An LED lamp on an underwater vehicle needs a clear front that withstands 150 m of sea water, 1.5 MPa. 120 are needed a year.

Measured forward from the metal ring that supports the window from behind:
- Support: a ring face of 23.6 mm inside and 26.3 mm outside diameter, at 0.
- Housing: a 27 mm bore from 0 to 6, then a lip of 25.2 mm bore up to 8, where the housing ends.
- Seal: one 24 × 1.5 O-ring against the 27 mm bore.
- The beam leaves a 23 mm optic just behind the window and opens to 60°.
- The window must not be pinched between support and lip, and nothing should stand out in front.

Water presses the window back on a narrow ring, so it works as a plate held at its edge. I make it 8 mm thick, which ends it flush with the housing. Over the open 23.6 mm the bending stress is 1.25 × 1.5 × (11.8 / 8)² = 4 MPa. The support takes 1.5 × π/4 × 27² = 860 N on about 104 mm², or 8 MPa. Both are low for acrylic.

The rear part is 26.85 mm across and 5.85 long, so it has 0.15 mm of play under the lip. The front is 25 mm and fills the opening, which leaves the beam as wide as the lip allows.

The thickness also has room for the seal: a groove 2.1 mm wide with a 24.6 mm root, 3 mm from the back, squeezes the cord by 20 %. Turning from cast rod cuts groove and step in one set-up, and polishing clears the faces.

CAD program (FreeCAD, mm):

```python
"""Lamp window. z runs forward, and the face of the support is at z = 7."""

import FreeCAD as App
import Part
from FreeCAD import Vector

EDGE = 0.3  # broken edges and lead-ins
POD_GROOVE_W = 2.1
BEZEL_L = 15
WINDOW_D = 25
LAMP_BORE, WINDOW_Z, WINDOW_STEP, WINDOW_GROOVE_D, WINDOW_RING = 27, 7, 13, 24.6, 10
WINDOW_GROOVES = [(WINDOW_GROOVE_D, WINDOW_RING, POD_GROOVE_W)]
WINDOW_OUTSIDE = [(LAMP_BORE - 0.15, WINDOW_Z, EDGE), (LAMP_BORE - 0.15, WINDOW_STEP - 0.15, EDGE), (WINDOW_D, WINDOW_STEP - 0.15), (WINDOW_D, BEZEL_L, EDGE)]


def chamfered(outline):
    """A turned outline as radii and places from the axis round to the axis, with its chamfers worked in."""
    rows = [(0, outline[0][1]), *outline, (0, outline[-1][1])]
    spots = [Vector(row[0] / 2, 0, row[1]) for row in rows]
    points = []
    for k, row in enumerate(rows):
        points += [spots[k] + (spots[n] - spots[k]).normalize() * row[2] for n in (k - 1, k + 1)] if len(row) > 2 else [spots[k]]
    return points


def turned(points):
    face = Part.Face(Part.makePolygon(points + points[:1]))
    return face.revolve(Vector(0, 0, 0), Vector(0, 0, 1), 360)


def groove_ring(root, z, width):
    r, low, high = root / 2, z - width / 2, z + width / 2
    return turned([Vector(r, 0, low), Vector(r + 4, 0, low), Vector(r + 4, 0, high), Vector(r, 0, high)])


part = turned(chamfered(WINDOW_OUTSIDE))
for root, z, width in WINDOW_GROOVES:
    part = part.cut(groove_ring(root, z, width))

result = part.removeSplitter()
Part.show(result)
```
